- A loose hand tool, packed with a gate closer. The buyer uses it to wind the spring, then takes it out.
- It goes into blind holes in a zinc plug: 3.2 mm across before 25 micrometres of plating, and 6.1 mm deep.
- Measured along the hole from the plug's axis, the floor lies 0.9 mm beyond the axis and the mouth 5.2 mm before it.
- Highest winding torque: 2.2 N m. The hand may press with 50 N at most, and its middle is about 6 mm short of the end.
- It may get left outdoors.
- One per closer, 100,000 a year.

A straight round bar is enough, so I cut it from 3 mm wire. With 12 micrometres of zinc on the bar and the hole plated too, about 0.13 mm of clearance remains.

The force limit asks for a lever of at least 2.2 / 50 = 44 mm. At 67 mm long, the bar puts the hand 60 mm from the axis, and the force falls to 37 N.

Bending is worst at the hole's mouth: 37 N × 55 mm = 2.0 N m, which on a 3 mm section is 770 MPa. Mild steel would bend, so the wire is hard-drawn spring steel. Both ends have a 0.3 mm chamfer to find the hole, and either end can go in. The bar is barrel plated, then baked, since hard wire can crack from hydrogen.

CAD program (CadQuery, mm):

```python
"""Tension bar."""

import cadquery as cq

PIN_D = 3
BAR_D, BAR_L, BAR_CHAMFER = PIN_D, 67, 0.3

result = (
    cq.Workplane("XY")
    .circle(BAR_D / 2)
    .extrude(BAR_L)
    .edges("%CIRCLE")
    .chamfer(BAR_CHAMFER)
)
```
